- Swings on a robot's wrist servo and holds the next servo, which turns the tool. Datum: the swing axis is Y, X points to the tool.
- At -Y it runs on an idler of Ø8 that ends at y = -18; the servo's case ends at y = -15.5.
- At +Y a separate cheek, between y = 16.5 and 20.5 and 21 mm high, brings the drive. It is fixed with M2 screws at (x, z) = (24, ±5) and (42, 0).
- Round the swing axis there is room for 11.1 mm radius.
- Tool servo: front face at x = 45.5, 31 mm deep, y ±12, z from -36 to 9. It has M2 threads in the front at y = ±8, z = -15 and -32. Its horn, Ø20 x 2.5, is already on.
- The tool's flange turns from x = 49.5 onward.
- 400 g at x = 134; 0.8 N m rated, 2.4 N m at stall.
- 100 a year.

The servo's horn is larger than the end of its case: it reaches 10 mm up from its axis, the case only 9. A box that fits the case closely, with its roof at z = 9.2, would not let the horn in. So the bracket is open at the back and below, and the servo goes in 1.2 mm low and then rises. The opening in the front wall is shaped for that move.

This front wall is 3 mm thick and takes the four servo screws, countersunk so that the turning flange, 1 mm away, clears them.

Only the idler's arm is part of the bracket. It is 4 mm thick, ends in R10.5, and has a blind Ø8.4 seat 2.2 mm deep. The other side is left open, so the bracket slides on to the idler sideways before the cheek closes it. A recess takes the cheek flush, over holes for three threaded inserts.

Laser-sintered PA12 suits the box and its undercuts at 100 a year, and keeps the wrist light.

The model, in build123d:

```python
"""Wrist bracket."""

from build123d import *

SINK = {2: (2.4, 4.2, 2.2), 2.5: (2.7, 5.4, 1.6), 3: (3.4, 6, 3.2), 4: (4.5, 8, 4.2)}  # thread: clearance hole, counterbore, its depth
LEAD_IN = 0.4
PRINT_PLAY = 0.4  # across a sintered bore or slot; half of it on each side
SERVO_NOSE, SERVO_TAIL, SERVO_W, SERVO_T = 9, 36, 24, 31
SERVO_HOLES = [(x, y) for x in (-15, -32) for y in (-8, 8)]
HORN_D = 20
IDLER_D = 8
WRIST_W = 41
FORK_R, FORK_T, BOX_X = 10.5, 4, (18.5, 48.5)
TOOL_SERVO_X, HORN_LIFT = 30, 1.2
CHEEK_BOLTS = [(24, 5), (24, -5), (42, 0)]
DOWN = (Align.CENTER, Align.CENTER, Align.MAX)
CUT = Mode.SUBTRACT


def span(x0, x1, y0, y1, mode=Mode.ADD, r=0):
    """A rectangle between limits, in the open sketch."""
    with Locations(((x0 + x1) / 2, (y0 + y1) / 2)):
        if r:
            RectangleRounded(abs(x1 - x0), abs(y1 - y0), r, mode=mode)
        else:
            Rectangle(abs(x1 - x0), abs(y1 - y0), mode=mode)


def block(x, y, z, mode=Mode.ADD):
    """A block between limits, in the open part."""
    with Locations((sum(x) / 2, sum(y) / 2, sum(z) / 2)):
        Box(*(abs(b - a) for a, b in (x, y, z)), mode=mode)


def facing(point, normal):
    """A place on a face, with Z out of it."""
    return Plane(point, z_dir=normal).location


def side_plane(y):
    """Sketches on it read X and Z; it extrudes toward -Y."""
    return Plane.XZ.offset(-y)


def bore(d, depth):
    """A flat-bottomed hole under each open location."""
    Cylinder(d / 2, depth, align=DOWN, mode=CUT)


def countersunk(thread, depth):
    """Seat of an ISO 10642 screw; an M2 head ends 0.3 under the face."""
    r, head = SINK[thread][0] / 2, 1.12 * thread + 0.1
    add(turned([(0, 0), (head, 0), (head, -0.1 - 0.06 * thread), (r, r - head - 0.1 - 0.06 * thread), (r, -depth), (0, -depth)]), mode=CUT)


def turned(outline):
    """A solid of revolution about Z from (radius, z) corners."""
    with BuildPart() as piece:
        with BuildSketch(Plane.XZ):
            with BuildLine():
                Polyline(*outline, close=True)
            make_face()
        revolve(axis=Axis.Z)
    return piece.part


def fork_arm():
    with BuildSketch() as arm:
        Circle(FORK_R)
        span(0, BOX_X[1], -FORK_R, FORK_R)
    return arm.sketch


inner, half = WRIST_W / 2 - FORK_T, (SERVO_W + PRINT_PLAY) / 2
floor = TOOL_SERVO_X + SERVO_T / 2
with BuildPart() as bracket:
    with BuildSketch(side_plane(WRIST_W / 2)):
        span(*BOX_X, -SERVO_TAIL, FORK_R)
    extrude(amount=WRIST_W)
    with BuildSketch(side_plane(-inner)) as side:
        add(fork_arm())
        span(*BOX_X, -SERVO_TAIL, FORK_R)
        fillet([v for v in side.vertices() if abs(v.X - BOX_X[0]) + abs(v.Y + FORK_R) < 0.1], 3)
    extrude(amount=FORK_T)
    block(BOX_X, (inner, WRIST_W / 2), (-FORK_R - PRINT_PLAY / 2, FORK_R), CUT)  # seat of the horn cheek
    block((BOX_X[0], floor), (-half, half), (-SERVO_TAIL, SERVO_NOSE + PRINT_PLAY / 2), CUT)
    with BuildSketch(Plane.YZ.offset(floor)):
        with Locations((0, -HORN_LIFT)):  # the servo slides in low, then rises to its place
            Circle(HORN_D / 2 + 0.3)
        span(-HORN_D / 2 - 0.3, HORN_D / 2 + 0.3, -HORN_LIFT, HORN_D)
    extrude(amount=BOX_X[1] - floor, mode=CUT)
    with Locations(facing((0, -inner, 0), (0, 1, 0))):
        r = (IDLER_D + PRINT_PLAY) / 2
        add(turned([(0, 0), (r + LEAD_IN, 0), (r, -LEAD_IN), (r, -2.2), (0, -2.2)]), mode=CUT)
    with Locations(*[facing((BOX_X[1], y, z), (1, 0, 0)) for z, y in SERVO_HOLES]):
        countersunk(2, 4)
    with Locations(*[facing((x, inner, z), (0, 1, 0)) for x, z in CHEEK_BOLTS]):
        bore(3, 5)

result = bracket.part
```
